- Carries a power choke above the earthed steel floor of an inverter.
- Datum: the choke's axis, and the tops of four M4 standoffs on a 58 mm square about it. The floor is 8.5 mm below those tops.
- The standoffs' screws have 9 mm washers and are the ones used for 2 mm circuit boards.
- The choke stands on a plastic seat 56 mm across; its winding is 64 mm across. An M5 screw on the axis holds it from below, with a head 3.5 mm high.
- The choke weighs about 0.9 kg, half of it copper and half core. In a van it pulls with three times that, 26 N, at 26.5 mm above the plate.
- The winding belongs to the battery circuit, which keeps 3.2 mm from earthed metal. It runs hot.
- Room: 38 mm from the axis to a circuit board in front and to a steel strap behind.
- Yearly need: 3,000.

The plate has to hold a hot choke of 0.9 kg and keep it off earth. I rout it from G10 laminate, which insulates and, being a thermoset, does not soften under the choke. A flat piece with five holes needs no mould.

- **Thickness.** 2 mm matches the circuit boards, so the same standoffs and screws fit.
- **Outline.** 70 mm square leaves 6 mm from each corner hole's centre to the edge, enough for a washer of 4.5 mm radius. It also leaves 3 mm to the board in front and to the strap behind.
- **Holes.** Four of 4.5 mm lie on the 58 mm square and one of 5.5 mm in the middle. The corner washers end 4.5 mm outside the winding, more than the 3.2 mm asked for. The choke screw's head hangs 8.5 - 3.5 = 5 mm above the floor.
- **Load.** 26 N at 28.5 mm above the standoffs gives 26 × 28.5 / 58 = 13 N per pair of screws, which is little for M4.

The model, in FreeCAD:

```python
"""Choke plate."""

import FreeCAD as App
import Part
from FreeCAD import Vector

CLEAR = {3: 3.4, 4: 4.5, 5: 5.5, 6: 6.6, 8: 8.5, 10: 11}  # clearance hole by thread
POWER_T = 2
BOARD_CORNER = 2
CHOKE_PLATE = (70, 70)
CHOKE_HOLES = (58, 58, 2, 2)


def grid(centre, pitch_x, pitch_y, count_x, count_y):
    """The points of a rectangular pattern about its centre."""
    return [(centre[0] + (i - (count_x - 1) / 2) * pitch_x, centre[1] + (j - (count_y - 1) / 2) * pitch_y) for i in range(count_x) for j in range(count_y)]


CHOKE_PLATE_HOLES = [(CLEAR[4], grid((0, 0), *CHOKE_HOLES)), (CLEAR[5], [(0, 0)])]
size = CHOKE_PLATE
thickness = POWER_T
holes = CHOKE_PLATE_HOLES
corner = BOARD_CORNER

flat = Part.makeBox(size[0], size[1], thickness, Vector(-size[0] / 2, -size[1] / 2, 0))
upright = [e for e in flat.Edges if e.BoundBox.ZLength > thickness / 2]
flat = flat.makeFillet(corner, upright)
for d, points in holes:
    for x, y in points:
        flat = flat.cut(Part.makeCylinder(d / 2, thickness + 2, Vector(x, y, -1)))

result = flat
Part.show(result)
```
